- The outer skin of a bicycle seat; the rider slides on it, and it keeps rain out of the foam.
- Datum: the lowest edge of the foam, x forward from the middle.
- It lies on a smooth dome of foam and gel, an oval of about 218 × 141 mm and 41 mm high. The foam's edge is a soft, rounded lip, about 4 mm thick.
- Behind the lip, 5 mm up, is the flat underside of a plastic flange. It runs inward to about 20 mm from the seat's outline, where ribs begin.
- Three plastic bosses, 20 mm across, stand down through that plane at x = 47, y = 0 and x = −39, y = ±55 mm.
- Coil springs move just below, so nothing may hang loose.
- Rain, sun and rubbing clothes.
- 30,000 a year.

Rain rules out a seam on top, so the cover is one piece of coated stretch fabric, 1 mm thick, drawn over a form of the pad. The smooth dome lets it stretch without folds there.

The edge turns round the foam lip and up behind it, then lies flat against the plastic flange. It is glued to both. On the flange the hem is 12 mm wide and stops 20 mm inside the seat's outline, just short of the ribs. Held up there, it stays 5 mm above the rim and away from the springs.

The bosses would lift the hem, so it is notched on a 22 mm circle at each one, 1 mm clear all round. That leaves a narrower strip of glue at the three notches, about 5 mm at the front one. A punch trims the inner edge and the notches after drawing, when the fabric has its final shape.

The part in CadQuery (millimetres):

```python
"""Cover. z = 0 is its own lowest edge, 1 mm below the foam's."""

import math
import cadquery as cq

DOME_H = 4
FRONT_X, REAR_X = 47.5, -39
REAR_Y = 55  # half the spacing of the rear pair, under the sit bones
RAIL_D = 7
BRACE_D = 4
PAD_HALF_L, PAD_HALF_W, PAD_H, PAD_EDGE_R = 71.5, 110, 43, 3
PLAN_FULLNESS = 2.5  # power of the outline's superellipse
SIDE_FULLNESS, CROWN_ALONG, CROWN_ACROSS = 3, 2.5, 3  # powers of the dome's superellipses
FLANK_LEAN = 4  # the flanks lean in by this much over the height
CROWN_X = -3  # the crown lies a little behind the middle
THIGH_RELIEF = 0.18  # the shoulders narrow by this share toward the front, to clear the thighs
COVER_T = 1
LIP_W, LIP_RUN, LIP_R = 4.5, 3.5, 2  # the rim is a soft lip of foam that hangs below the shell's edge
HEM_Z = 5  # behind the lip the hem lies this high, clear of the loaded coils whichever way they are turned
COVER_TURN_IN, HEM_NOTCH_D = 20, 22  # the hem is glued to the lip, and over 12 mm to the shell; it is notched at the bosses
WALL = 3.5
RAIL_TOP = DOME_H + RAIL_D
SEATS = [(FRONT_X, 0, RAIL_TOP), (REAR_X, -REAR_Y, RAIL_TOP + BRACE_D), (REAR_X, REAR_Y, RAIL_TOP + BRACE_D)]  # under each spring
LEAN = math.degrees(math.atan2(BRACE_D, FRONT_X - REAR_X))  # degrees that the seat leans forward, as the rear springs stand 4 mm higher
UNDER_Z = HEM_Z + COVER_T  # the underside of the shell's flange
FLANGE_Z = UNDER_Z + WALL  # its top
BOSS_PLAN = [(x - FLANGE_Z * math.tan(math.radians(LEAN)), y) for x, y, z in SEATS]  # where the bosses pass the leaning flange


def oval(z, half_l, half_w, centre_x=0, relief=0):
    """The top's outline at height z, narrowed toward the front by the share relief."""
    turns, points = [math.tau * k / 24 for k in range(25)], []
    for t in turns[:-1]:
        reach = (abs(math.cos(t)) ** PLAN_FULLNESS + abs(math.sin(t)) ** PLAN_FULLNESS) ** (-1 / PLAN_FULLNESS)
        along, across = reach * math.cos(t), reach * math.sin(t)
        points.append((centre_x + half_l * along, half_w * across * (1 - relief * along)))
    outline = cq.Workplane("XY", origin=(0, 0, z)).spline(points, periodic=True, parameters=turns, makeWire=True)
    return outline.val()


def rim_recess(inset):
    """The hollow behind the lip, larger all round by inset."""
    return oval_block(inset, LIP_W - inset / 2, inset + HEM_Z, LIP_W + LIP_RUN - inset / 2)


def pad_body(inset):
    """The solid top, smaller all round by inset."""
    sections = []
    for angle in range(0, 89, 4):
        rise = math.sin(math.radians(angle))
        left = 1 - rise ** SIDE_FULLNESS
        half_l = (PAD_HALF_L - inset - FLANK_LEAN * rise) * left ** (1 / CROWN_ALONG)
        half_w = (PAD_HALF_W - inset - FLANK_LEAN * rise) * left ** (1 / CROWN_ACROSS)
        z = inset + rise * (PAD_H - 2 * inset)
        sections.append(oval(z, half_l, half_w, CROWN_X * rise ** 2, THIGH_RELIEF * rise ** 2))
    return (
        cq.Workplane(obj=cq.Solid.makeLoft(sections))
        .cut(rim_recess(inset))
        .faces("<Z").edges(cq.selectors.LengthNthSelector(0)).fillet(LIP_R - inset)
        .faces("<Z").edges(cq.selectors.LengthNthSelector(-1)).fillet(PAD_EDGE_R - inset)
    )


def oval_block(z0, inset0, z1, inset1):
    """A tapered block on the top's outline, between two heights over the rim."""
    sections = [oval(z, PAD_HALF_L - inset, PAD_HALF_W - inset) for z, inset in ((z0, inset0), (z1, inset1))]
    return cq.Workplane(obj=cq.Solid.makeLoft(sections))


notches = cq.Workplane("XY").pushPoints(BOSS_PLAN).circle(HEM_NOTCH_D / 2).extrude(FLANGE_Z)

cover = (
    pad_body(0)
    .cut(pad_body(COVER_T))
    .cut(oval_block(0, COVER_TURN_IN, FLANGE_Z, COVER_TURN_IN))
    .cut(notches)
)

result = cover
```
